- Handle and edge guard on the free side of an incubator's inner glass door.
- Datum: the glass's free edge, 414 mm high, and its front face. The glass is 5 mm thick.
- A rubber channel is already bonded over this edge. It is 7 mm thick outside, stands 1 mm past the edge and reaches 17 mm onto both faces.
- Steel clips cover the first 5.5 mm of the edge at top and bottom.
- The door shuts into a recess. Its side is 14 mm beyond the edge and its back is 13 mm behind the front face. A seal touches the rear of the glass from 26 mm inward. In front, 35 mm are free near the edge.
- Fingertips pull the door open with about 8 N, or 12 N if the catches run dry; both are estimates.
- The glass goes from 20 to 80 °C and is wiped with 70% ethanol.
- Make 3,000 a year.

Grip and guard share one constant section, so the strip is extruded in aluminium 6063-T6, sawn to length and anodised. The wall is 1.5 mm throughout, which lets the metal flow evenly through the die.

A U with a 7 mm gap is bonded over the rubber channel. Its legs run 18 mm onto the glass, covering the rubber's ends and staying 7 mm clear of the seal, silicone cover included.

The outer wall runs on to 19 mm in front of the glass and turns in over it as a lip. Fingers come from the glass's side, because only 10.5 mm is left to the recess. Behind the lip they have 13 mm with the cover on. If 12 N acts on 20 mm of it, the lip bends at 12 x 6 / 7.5 = 10 MPa.

Bare, the grip would burn. It can come near the glass's 80 °C, while bare metal burns skin within a second from about 70 °C, and anodising is too thin to help. So all of the strip that fingers can reach is covered with 1 mm of bonded silicone. With thermal effusivities of about 550 for silicone and 1200 for skin at 33 °C, the touch is at (550 x 80 + 1200 x 33) / 1750 = 48 °C. The metal's heat needs some seconds to follow through 1 mm, longer than a pull lasts.

The cover is cut from sheet and put on after anodising. It also runs round the edge and over the rear leg, because a hand can close round both when the door stands open. The silicone adhesive that holds it also caps the legs' edges and the sawn ends, 1 mm thick. The end caps pass outside the clips, which are only 0.5 mm thick. With the lip at 17 mm, the two layers would leave the fingers 11 mm; hence the 19 mm. The covered strip has 10.5 mm to the recess's side, 4.5 mm to its back and 15 mm in front. The model below is the aluminium alone.

The strip is 402 mm long, which leaves 0.5 mm to each clip. On heating by 60 K it outgrows the glass by about 0.17 mm at each end.

The model, in build123d:

```python
"""Glass strip."""

from build123d import *

PANE_H = 414
PANE_T = 5
STRIKER_LAP = 5.5
# The bare metal; behind the lip there is room for fingers and two layers of 1 mm silicone
STRIP = [(-2.5, -19), (5, -19), (5, -17.5), (-1, -17.5), (-1, -2.5), (18, -2.5), (18, -1), (-1, -1), (-1, PANE_T + 1), (18, PANE_T + 1), (18, PANE_T + 2.5), (-2.5, PANE_T + 2.5)]
STRIP_L = PANE_H - 2 * STRIKER_LAP - 1
plane = Plane.XY
points = STRIP
span = (-STRIP_L / 2, STRIP_L / 2)

with BuildPart() as piece:
    with BuildSketch(plane.offset(span[0])):
        Polygon(*points, align=None)
    extrude(amount=span[1] - span[0], dir=plane.z_dir)

result = piece.part
```
